When a floor-cleaning robot turns between shelves, its rear corners may brush against furniture. The right rear corner needs a soft insert that touches first and leaves no mark.

- It goes into a pocket in a rigid plastic skirt, at the height where the skirt is widest. The pocket runs from the flank to halfway round the corner, from 203 to 286 mm behind the robot's middle, and is centred 149 mm above the floor. Its mouth is 28 mm high at the front and 27 mm at the rear. It is 5 mm deep at the corner and 4.5 mm at its front end.
- The pocket's walls open outward by 1°.
- Contact is a rub or light knock at creeping speed; nothing may catch on its edge.
- It must stay in place under washing and detergent, and be replaceable by a dealer.
- Annual need: 1,500.

A soft insert in a curved pocket calls for a shape that already has the curve; a straight strip would try to spring out at its ends. I mould it in TPE, which is soft, doesn't mark and stands detergent.

It is 5.9 mm thick at the corner and 5.3 mm at its front end. Its back stands 0.1 mm off the pocket's floor, which leaves room for adhesive, and its face stands 1 mm proud of the skirt at the corner and 0.9 mm at the front end, so that it touches before the rigid plastic does when the corner swings out toward a shelf alongside. It ends halfway round the corner, 284 mm behind the robot's middle, while the skirt reaches 319 mm: a shelf straight behind the robot meets the rigid plastic first, and so does one close behind it when the robot turns. In that turn the pad misses its need to touch first: the skirt's pocket and the pad must run on round the corner to the rear face. One millimetre protects against rubbing and light knocks, not against a hard blow.

The pad is 3 mm smaller than the pocket all round. The rubber can spread there when squeezed, and a dealer can get a blade in to lift it. Its sides follow the pocket's 1° draft. The outer edge is rounded to 2.5 mm, so that a shelf edge slides over it.

CAD program (CadQuery, mm):

```python
"""Right corner pad."""

import math
import cadquery as cq

UP = (0, 0, 1)
LEFT = (0, 1, 0)
DRAFT = 0.7
WAIST_X, REAR_FULL, BOW = -40, 6, 0.08  # the widest station; how square the rear corners are; how much the flanks bow
BASE_PLAN = (-319, 312, 270, 7)
BASE_PROFILE = [(10, 20), (0, 130), (0, 195), (36, 202), (38, 260)]  # inset, z: flank, shoulder, neck
BASE_RADII = [300, 20, 6]
PAD = (-203, 149, 26)  # the pad's pocket: front end, z, height at y = FRAME_Y
PAD_REAR, PAD_POCKET, PAD_ROUND = -286, 5, 2.5
FRAME_Y = 202


def slope(length, angle=DRAFT):
    return length * math.tan(math.radians(angle))


def plan(turn, rear, front, half, full, inset):
    """A point of the plan outline: a rectangle with bowed sides and soft corners."""
    c, s = math.cos(turn), math.sin(turn)
    end, full = (front, full) if c > 0 else (rear, REAR_FULL)
    reach = (1 - BOW) * (abs(c) ** full + abs(s) ** full) ** (-1 / full) + BOW
    return WAIST_X + (abs(end - WAIST_X) * reach - inset) * c, (half * reach - inset) * s


def ring(point, angles=range(-180, 180, 9)):
    """A closed curve through point(turn) at the angles round the robot."""
    points = [cq.Vector(*point(math.radians(angle))) for angle in angles]
    edge = cq.Edge.makeSpline(points, periodic=True, parameters=[*angles, angles[0] + 360])
    return cq.Wire.assembleEdges([edge])


def stacked(bands):
    """The solid inside bands of rings, each band lofted by itself."""
    faces = [
        face
        for rings in bands
        for face in cq.Solid.makeLoft(rings).Faces()
        if face.geomType() != "PLANE"
    ]
    ends = [cq.Face.makeFromWires(bands[0][0]), cq.Face.makeFromWires(bands[-1][-1])]
    return cq.Solid.makeSolid(cq.Shell.makeShell([*faces, *ends]))


def base_ring(set_back, z, inset=0):
    rear, front, half, full = BASE_PLAN
    return ring(
        lambda turn: (*plan(turn, rear + set_back, front - set_back, half - set_back, full, inset), z),
        range(-90, 270, 9),
    )


def rounded_polyline(points, radii):
    """The edges of an open polyline, in order, with an arc at each inner corner."""
    points = [cq.Vector(*point) for point in points]
    edges, start = [], points[0]
    for before, corner, after, radius in zip(points, points[1:], points[2:], radii):
        back, ahead = (before - corner).normalized(), (after - corner).normalized()
        half = back.getAngle(ahead) / 2
        trim = radius / math.tan(half)
        middle = corner + (back + ahead).normalized() * (radius / math.sin(half) - radius)
        arc_start, arc_end = corner + back * trim, corner + ahead * trim
        edges.append(cq.Edge.makeLine(start, arc_start))
        edges.append(cq.Edge.makeThreePointArc(arc_start, middle, arc_end))
        start = arc_end
    return [*edges, cq.Edge.makeLine(start, points[-1])]


def base(inset=0):
    """The base with its shoulder and neck."""
    bands = []
    for edge in rounded_polyline(BASE_PROFILE, BASE_RADII):
        rings = []
        for k in range(5):
            p = edge.positionAt(k / 4)
            step = edge.tangentAt(k / 4).cross(cq.Vector(*UP)) * inset
            rings.append(base_ring(p.x, p.y + step.y, step.x))
        bands.append(rings)
    return cq.Workplane(obj=stacked(bands))


def drafted(plane, length, width, radius, depth, angle=DRAFT):
    """A rounded rectangle on the plane that widens with depth."""
    grow = slope(depth, angle)
    near = cq.Sketch().rect(length, width).vertices().fillet(radius).reset()
    far = cq.Sketch().rect(length + 2 * grow, width + 2 * grow).vertices().fillet(radius + grow).reset()
    return (
        cq.Workplane(plane)
        .placeSketch(near, far.moved(cq.Location(cq.Vector(0, 0, depth))))
        .loft(ruled=True)
    )


def pad_zone(grow):
    front, z, height = PAD
    plane = cq.Plane(origin=((front + PAD_REAR) / 2, FRAME_Y, z), xDir=(-1, 0, 0), normal=LEFT)
    return drafted(plane, front - PAD_REAR + 2 * grow, height + 2 * grow, 10 + grow, 80, 1)


def band(zone, outer, inner):
    """The part of a zone between two depths under the base's skin."""
    return zone.intersect(base(outer)).cut(base(inner))


def make_left_corner_pad():
    pad = band(pad_zone(-3), -1, PAD_POCKET - 0.1)
    largest = sorted(pad.faces().vals(), key=lambda face: face.Area())[-2:]
    skin = max(largest, key=lambda face: face.Center().y)
    return pad.newObject(skin.Edges()).fillet(PAD_ROUND)


piece = make_left_corner_pad()

result = piece.mirror("XZ")
```
